- Closes the back of an oven cabinet, 595 x 440 mm. Service staff take it off to reach the sensors or slide the chamber out.
- Positions are from the middle of the back, as seen from the front.
- Cabinet flanges take 3.5 mm tapping screws at (-288, -15), (-265, 210.5), (0, 210.5), (265, 210.5), (288, 0), (265, -210.5), (65, -210.5) and (-135, -210.5).
- A port plate, 143 x 185 mm, fills the lower left corner. It carries hoses and mains inlet and stays in place.
- An M4 x 10 weld stud with a 9 mm flange, a bought part, goes on the cover's inner face at (-90, -165). It takes the ring of the cover's earth lead, which is undone when the cover comes off.
- Behind x = -297 to -156 is the control bay, with live parts and about 8 W of heat (controller 5 W, relay about 3 W). Cool air enters low, through the port plate, and must leave high up. A 12 mm test finger must not get in.
- No load but handling. The cabinet reaches an estimated 50 °C.
- Yearly need: 1,000.

This cover carries nothing, so a flat 1 mm sheet of DC01 steel is enough. It is laser cut, with no bends, and powder coated. The earth stud, which the program does not draw, is welded on before coating and masked, so that the lead's ring meets bare metal: the screws alone are no sure earth through the powder.

The outline follows the cabinet. The lower left corner is cut away by 143.5 x 185.5 mm, which leaves 0.5 mm to the port plate. The cover therefore comes off without disturbing hoses or mains inlet.

Eight 4 mm holes give the 3.5 mm screws a little play. Along the top they are 265 mm apart, the longest pitch on a straight edge.

Warm air rises, so it leaves the control bay through 24 slots in the upper half, in two columns centred 105 mm above the cover's middle. Each is 40 x 4 mm, about 3,800 mm² together, and too narrow for the test finger.

The part in CadQuery (millimetres):

```python
"""Rear cover."""

import cadquery as cq

CAB_W, CAB_H = 595, 440
FOOT_H = 20
SHELL_T = 1
LIP_SCREW = 9.5
MID_Z = FOOT_H + CAB_H / 2
PORT_PLATE_W, PORT_PLATE_H = 143, 185
VENT_L, VENT_W, VENT_PITCH, VENT_ROWS, VENT_Z = 40, 4, 12, 12, 345
CLEAR = {3.5: 4, 4: 4.5, 5: 5.5, 6: 6.6, 8: 9, 10: 10.5}
PANEL_X = -226
EDGE_X, LOW_Z, HIGH_Z = CAB_W / 2 - LIP_SCREW, FOOT_H + LIP_SCREW, FOOT_H + CAB_H - LIP_SCREW
COVER_SCREWS = [(-EDGE_X, 225), (-265, HIGH_Z), (0, HIGH_Z), (265, HIGH_Z), (EDGE_X, MID_Z), (265, LOW_Z), (65, LOW_Z), (-135, LOW_Z)]

NOTCH_X = -CAB_W / 2 + PORT_PLATE_W + 0.5
NOTCH_Y = -CAB_H / 2 + PORT_PLATE_H + 0.5

blank = (
    cq.Workplane("XY")
    .polyline([
        (NOTCH_X, -CAB_H / 2),
        (CAB_W / 2, -CAB_H / 2),
        (CAB_W / 2, CAB_H / 2),
        (-CAB_W / 2, CAB_H / 2),
        (-CAB_W / 2, NOTCH_Y),
        (NOTCH_X, NOTCH_Y),
    ])
    .close()
    .extrude(SHELL_T)
    .edges("|Z")
    .fillet(2 * SHELL_T)
)

cover = (
    blank.faces(">Z")
    .workplane(origin=(0, 0, 0))
    .pushPoints([(x, z - MID_Z) for x, z in COVER_SCREWS])
    .hole(CLEAR[3.5])
    .faces(">Z")
    .workplane(origin=(PANEL_X, VENT_Z - MID_Z, 0))
    .rarray(VENT_L + 10, VENT_PITCH, 2, VENT_ROWS)
    .slot2D(VENT_L, VENT_W)
    .cutThruAll()
)

result = cover
```
